A cable chain arches from a robot's head over to its moving arm. This part holds the chain's fixed end above the head plate. Datum: the head plate's front face, x = 0 on the arm's centreline, z up.

- The head plate is aluminium, 25 mm thick, and ends at z = 205.
- The chain's end bracket is 76 mm wide and reaches 60 mm down from its pin, which lies at z = 270. Its floor lies in the plane of the plate's front face and faces forward. It has two M5 holes at x = ±18, z = 240; the screws come from behind and reach 6 mm past the floor.
- Guide blocks on the plate's front end at z = 122.
- A lug on the moving arm passes 8 mm in front of the plate, between x = -56 and -26. Elsewhere within 60 mm of the centreline, the nearest moving part is 22 mm in front.
- Chain and lines pull with up to 100 N.

The bracket's floor is flush with the plate's front face, so a flat strip screwed to that face reaches it without a bend. It is laser cut from S235 and zinc plated.

At 5 mm thick it gives the M5 screws six turns of thread and leaves 3 mm to the passing lug. The two M6 screws into the head plate sit one above the other on the centreline. Their heads stand 11 mm out, so they would hit the lug further to the left.

The foot is 56 mm wide and starts at z = 135, above the guide blocks. Above z = 195 the strip widens to 80 mm, to back the whole width of the 76 mm bracket, and ends level with its pin at z = 270.

CAD program (build123d, mm):

```python
"""Chain post."""

import math
from functools import cache
from typing import NamedTuple
from build123d import *

X, Y, Z = Vector(1, 0, 0), Vector(0, 1, 0), Vector(0, 0, 1)
UP = (Align.CENTER, Align.CENTER, Align.MIN)


class Thread(NamedTuple):
    pitch: float
    tap_drill: float
    clearance: float
    counterbore: float
    head: float
    key: float


METRIC = {
    3: Thread(0.5, 2.5, 3.4, 6.5, 5.5, 2.5), 4: Thread(0.7, 3.3, 4.5, 8, 7, 3), 5: Thread(0.8, 4.2, 5.5, 9.5, 8.5, 4),
    6: Thread(1, 5, 6.6, 11, 10, 5), 8: Thread(1.25, 6.8, 9, 15, 13, 6), 10: Thread(1.5, 8.5, 11, 18, 16, 8),
    16: Thread(2, 14, 17.5, 26, 24, 14), 20: Thread(2.5, 17.5, 22, 33, 30, 17),
}


class Screws(NamedTuple):
    """A pattern of screws: thread, length, clamped length, the way the shanks point, and where the heads bear."""

    d: int
    length: float
    grip: float
    way: Vector
    seats: list
    kind: str = "ISO4762"


class Guide(NamedTuple):
    """A profile rail and its block, to ISO 12090."""

    size: int
    width: float
    height: float
    waist: float
    pitch: float
    screw: int
    sink: float
    total: float
    gap: float
    block_width: float
    body_width: float
    flange: float
    block_length: float
    steel_length: float
    along: float
    across: float
    thread: int
    deep: float


class Chain(NamedTuple):
    """A cable chain; reach and rise lead from its first pin to its last, whose bracket leans by tilt."""

    width: float
    height: float
    pitch: float
    radius: float
    links: int
    reach: float
    rise: float
    tilt: float = 0

    @property
    def seat(self):
        return self.height / 2 + CHAIN_LIFT

    @property
    def screw_ys(self):
        return both(min(self.width - 40, 48))

    @property
    def bend(self):
        return 2 * math.degrees(math.asin(self.pitch / 2 / self.radius))


def polar(radius, degrees):
    return radius * math.cos(math.radians(degrees)), radius * math.sin(math.radians(degrees))


def facing(at, way, x_dir=None):
    return Plane(origin=at, z_dir=way, x_dir=x_dir).location


def both(size):
    return -size / 2, size / 2


GUIDE_30 = Guide(30, 28, 26, 20.5, 80, 8, 12, 45, 6, 60, 60, 10, 97.4, 70, 40, 40, 8, 10)
GUIDE_25_FLANGED = Guide(25, 23, 22, 16.6, 60, 6, 9, 36, 5.5, 70, 47, 14, 84, 58, 45, 57, 8, 14)
GUIDE_20 = Guide(20, 20, 17.5, 14.6, 60, 5, 8.5, 30, 4.6, 44, 44, 8, 77.5, 50.5, 36, 32, 5, 6)
CHAIN_LIFT = 2
CHAIN_END_L = 60
CHAIN_END_T = 4
PLATEN_Z = 1275
RISER_H = 555
RISER = Pos(0, 0, PLATEN_Z)
GUSSET_H = 585
GUSSET = RISER * Pos(0, 0, RISER_H)
BEAM_H = 160
PAD_T = 12
BEAM = GUSSET * Pos(0, 0, GUSSET_H + BEAM_H)
CARRIAGE_X, CARRIAGE_Z = 2510, PAD_T + GUIDE_30.total
PLATE_T = 30
RAM_X = -55
RAM_SIDE = 200
RAM_PAD_T = 10
RAM_Z = PLATE_T + GUIDE_25_FLANGED.total + RAM_PAD_T + RAM_SIDE / 2
CARRIAGE = BEAM * Pos(CARRIAGE_X, 0, CARRIAGE_Z)
RAM_STOCK = 2
HEAD_Y, HEAD_T, RAM_FLANGE_T = -960, 25, 15 - RAM_STOCK
RAM_Y = HEAD_Y + HEAD_T + RAM_FLANGE_T
RAM = CARRIAGE * Pos(RAM_X, RAM_Y, RAM_Z)
RAM_ON_HEAD = Vector(55, HEAD_T + RAM_FLANGE_T, 68)
FLANGE_FRONT = -75
CHAIN_POST_T, CHAIN_POST_W, CHAIN_POST_Z = 5, (56, 80), (135, 195, 270)
CHAIN_POST_SCREWS = Screws(6, 16, CHAIN_POST_T, Y, [(0, -CHAIN_POST_T, z) for z in (148, 180)])
HEAD = RAM * Pos(-RAM_ON_HEAD)
UPPER_Z = -1215
LOWER_D = 70
LOWER_L = 1740
LOWER_Z = -960
LOWER_Y = FLANGE_FRONT - GUIDE_20.total - LOWER_D / 2
ANGLE_H = 65
ARM_CHAIN_Z = UPPER_Z + LOWER_Z + LOWER_L + ANGLE_H
ARM_CHAIN = Chain(76, 35, 38, 90, 37, CHAIN_POST_Z[2] - ARM_CHAIN_Z, 35 + 2 * CHAIN_LIFT - LOWER_Y)
ARM_CHAIN_AT = HEAD * facing((0, LOWER_Y - ARM_CHAIN.seat, ARM_CHAIN_Z), -X, Z)


def chain_ends(frame, chain, anchor_floor):
    """Where the two end brackets sit: x points away from the chain, and z away from the bracket's floor."""
    way = Vector(polar(1, 180 - chain.tilt))
    return [frame * facing((0, 0, 0), -anchor_floor, -X), frame * facing((chain.reach, chain.rise, 0), way.cross(Z), way)]


def chain_screws(chain, end, frame):
    """The two screws of an end bracket, in the given frame."""
    plane = Plane(frame.inverse() * end)
    return Screws(5, 10, CHAIN_END_T, -plane.z_dir, [plane.from_local_coords((CHAIN_END_L / 2, y, CHAIN_END_T - chain.seat)) for y in chain.screw_ys])


ARM_ENDS = chain_ends(ARM_CHAIN_AT, ARM_CHAIN, Y)


def rounds(d, starts, way, length, mode=Mode.ADD):
    with Locations(*[facing(at, way) for at in starts]):
        Cylinder(d / 2, length, align=UP, mode=mode)


def holes(d, starts, way, depth):
    rounds(d, starts, way, depth, Mode.SUBTRACT)


def clearance_holes(screws, sink=0):
    holes(METRIC[screws.d].clearance, screws.seats, screws.way, screws.grip)
    if sink:
        holes(METRIC[screws.d].counterbore, screws.seats, -screws.way, sink)


def tapped_holes(screws, through=0):
    """Threads behind the clamped length: right through a wall of that thickness, or blind with their tap drill."""
    thread, mouths = METRIC[screws.d], [Vector(at) + screws.way * screws.grip for at in screws.seats]
    depth = through or math.ceil(screws.length - screws.grip + 2 * thread.pitch)
    holes(screws.d, mouths, screws.way, depth)
    if not through:
        holes(thread.tap_drill, mouths, screws.way, math.ceil(depth + 2 * thread.pitch))


def outline(*corners):
    """A sketch through corners (u, v), or (u, v, radius) where they are rounded."""
    with BuildSketch() as sketch:
        Polygon(*[corner[:2] for corner in corners], align=None)
        for corner in corners:
            if len(corner) > 2:
                fillet(sketch.vertices().sort_by_distance((*corner[:2], 0))[0], corner[2])
    return sketch.sketch if sketch.sketch.faces()[0].normal_at().Z > 0 else Sketch([-sketch.sketch.faces()[0]])


def extrude_y(sketch, y, mode=Mode.ADD):
    """Extrudes a sketch in x and z from one y to another."""
    extrude(Plane.XZ.offset(-y[0]) * sketch, amount=y[1] - y[0], dir=Y, mode=mode)


POST_CHAIN_SCREWS = chain_screws(ARM_CHAIN, ARM_ENDS[1], HEAD)


@cache
def make_chain_post():
    (foot, top), (low, neck, high) = [w / 2 for w in CHAIN_POST_W], CHAIN_POST_Z
    with BuildPart() as post:
        extrude_y(outline((-foot, low, 4), (foot, low, 4), (foot, neck), (top, neck + 20), (top, high, 4), (-top, high, 4), (-top, neck + 20), (-foot, neck)), (-CHAIN_POST_T, 0))
        clearance_holes(CHAIN_POST_SCREWS)
        tapped_holes(POST_CHAIN_SCREWS, through=CHAIN_POST_T)
    return post.part


result = make_chain_post()
```
